We need the fixed inner length of a drone's folding arm. Measure everything from its inner end.

Two flanges of the centre frame hold it, at 0 to 10 mm and 69 to 79 mm, glued into 50.3 mm bores. A screw in the top of the outer flange, M5, sits at 74.2 mm and fixes the angle. The hinge sleeve, bored 50.2 mm, covers it from 272 mm outward, and the tube must end at 332 mm. The sleeve has an M4 screw in each flank at 296 and 322 mm, which may enter the wall but not the bore.

The rotors pull up with 500 N at 915 mm. A coiled cable harness inside needs 45 mm of free bore.

Outdoor use. 400 a year.

The bores fix the outside at 50 mm and the harness allows a wall of up to 2.5 mm, so wall and material are what I choose.

The worst section is just outside the outer flange: 500 N × 0.836 m = 418 N m. With a 1.5 mm wall the section modulus is 2,690 mm³, which gives 155 MPa. That is comfortable for 7075-T6, and the bore stays 47 mm.

Drawn tube needs only sawing to 332 mm and drilling in a jig, then anodising against the weather. The four 4.2 mm holes for the hinge sleeve lie on the flanks, where bending hardly stresses the wall. The sleeve does take over 307 N m within 60 mm, which shears the tube with up to 1.5 × 307 N m / 0.06 m = 7.7 kN. That is 67 MPa in the flanks and about four times as much, 270 MPa, at a hole's edge, still well under the yield of about 500 MPa.

The 5.2 mm hole on top goes through one wall only, but it sits inside the outer flange, where the moment is still almost full. If the glue takes none of the load, the hole's edge sees about three times 155 MPa, or 465 MPa. That is under yield, with little to spare. Lift presses the top of the tube together, so it does not pull a crack open there.

The model, in CadQuery:

```python
"""Root tube."""

import math
import cadquery as cq

FOLD_R = 483
LEG_Y = 126
ARM_D, ARM_WALL = 50, 1.5
FLANGE_T = 10
FLANGE_BOLT = 31
FLANGE_RS = (140, FLANGE_BOLT + LEG_Y * math.sqrt(2))  # middles of the two flanges, from the drone's centre
ROOT_TUBE_R = FLANGE_RS[0] - FLANGE_T / 2
FOLD_WEB = 14
FOLD_SCREWS = (26, 52)
LINER_LIP = 2
TUBE_END = FOLD_WEB + LINER_LIP
ROOT_TUBE_L = FOLD_R - TUBE_END - ROOT_TUBE_R

tube = cq.Workplane("YZ").circle(ARM_D / 2).circle(ARM_D / 2 - ARM_WALL).extrude(ROOT_TUBE_L)

# flange bolt, through the top wall only
flange_hole = cq.Workplane("XY").center(FLANGE_RS[1] - ROOT_TUBE_R, 0).circle(5.2 / 2).extrude(ARM_D)

# fold screws, through both walls
fold_holes = (
    cq.Workplane("XZ")
    .pushPoints([(ROOT_TUBE_L + TUBE_END - x, 0) for x in FOLD_SCREWS])
    .circle(4.2 / 2)
    .extrude(ARM_D, both=True)
)

result = tube.cut(flange_hole).cut(fold_holes)
```
